Each motor pod of a small quadcopter is open underneath, with a round mouth of 15.55 mm, and needs closing; one design has to serve all four pods, 120,000 pieces a year. Take the pod's axis and its lower rim as datum. A round speed controller, 14.2 mm across, must be held with its underside 4.2 mm above the rim. It has two screw holes on an 11.4 mm circle, 60° either side of the outboard direction, and the pod has bosses for 1.4 mm thread-forming screws right above them. A chip hangs 0.9 mm below the board, which must be able to shed heat. In the front pods a 4 mm wide lug stands 7.25 mm outboard of the axis. When the landing leg folds, a rib, 3.4 mm wide at its root, rises 1 mm into the mouth between 2.2 and 6.7 mm outboard, and a 0.8 mm antenna lead passes there too.

Two screws can do both jobs, closing the pod and clamping the controller. So the cap is a 1.2 mm disc with two bosses that rise to 4.2 mm and press the board against the pod's own. The screw heads sink into counterbores 1.3 mm deep and stay clear of the underside.

The disc is 15.3 mm across, which leaves about 0.1 mm a side in the mouth. A notch 3.8 mm wide, from 1.8 mm outboard of the axis to the edge, lets in the leg's rib with at least 0.2 mm a side, and the antenna lead with it. A flat at 7.05 mm clears the lug and shows which way round the cap goes. The rear pods do not need either, but one mould then serves all four.

Three slots, 1.1 x 4.8 mm, let air to the controller. PC-ABS, injection moulded in an open-and-shut mould, is enough for a part that carries only its screws' clamping. A second flat, opposite the notch, keeps the gate's mark inside the round.

The part in CadQuery (millimetres):

```python
"""Pod cap."""

import math
import cadquery as cq

DRAFT = 1.0
CLEAR = {1.4: 1.6, 1.6: 1.8, 1.7: 1.9, 2: 2.2, 2.2: 2.5}
POD_D = 18.2
POD_WALL = 1.3
CAP_PCD, CAP_SCREWS, CAP_THICK, CAP_FLAT, ESC_RISE = 11.4, (60, 300), 1.2, 7.2, 4.2
LEG_GAP = 0.2
LEG_GUSSET = (106.4, 15, 22.2, 1.7)  # the leg's rib: its crest, foot and top, measured in the whole aircraft with the leg open, and its half width, which alone is used here


def slope(length, degrees=DRAFT):
    return abs(length) * math.tan(math.radians(degrees))


def polar(radius, degrees, about=(0, 0)):
    return about[0] + radius * math.cos(math.radians(degrees)), about[1] + radius * math.sin(math.radians(degrees))


def post(at, z_root, z_tip, d, draft=0.6):
    """A boss or core pin along z: d across at its tip, wider at its root."""
    height = z_tip - z_root
    return cq.Workplane(obj=cq.Solid.makeCone(d / 2 + slope(height, draft), d / 2, height, cq.Vector(*at, z_root)))


def brick(x0, x1, y0, y1, z0, z1):
    return cq.Workplane("XY").box(x1 - x0, y1 - y0, z1 - z0, centered=False).translate((x0, y0, z0))


r = POD_D / 2 - POD_WALL - 0.15
screws = [polar(CAP_PCD / 2, a) for a in CAP_SCREWS]

cap = cq.Workplane("XY").circle(r).extrude(CAP_THICK)
for at in screws:
    cap = cap.union(post(at, 0.5, ESC_RISE, 4.2, 1))
cap = cap.intersect(post((0, 0), -1, ESC_RISE + 1, 2 * r - 0.1))
for at in screws:
    cap = cap.cut(post(at, -1, 1.3, 2.8, 1))
cap = cap.cut(cq.Workplane("XY").pushPoints(screws).circle(CLEAR[1.4] / 2).extrude(ESC_RISE + 1))

# a flat to clock it, and a notch for the antenna's lead and the folded leg's gusset
cap = cap.cut(brick(7.05, 9, -4, 4, -1, 2))
cap = cap.cut(brick(1.8, 9, -LEG_GUSSET[3] - LEG_GAP, LEG_GUSSET[3] + LEG_GAP, -1, 2))
cap = cap.cut(brick(-9, -CAP_FLAT, -4, 4, -1, 2))  # room for the gate's mark

# cooling slots
slot = cq.Workplane("XY", origin=(0, 0, -1)).rect(1.1, 4.8).extrude(3).edges("|Z").fillet(0.5)
for x in (-4.6, -2.4, -0.2):
    cap = cap.cut(slot.translate((x, 0, 0)))

result = cap
```
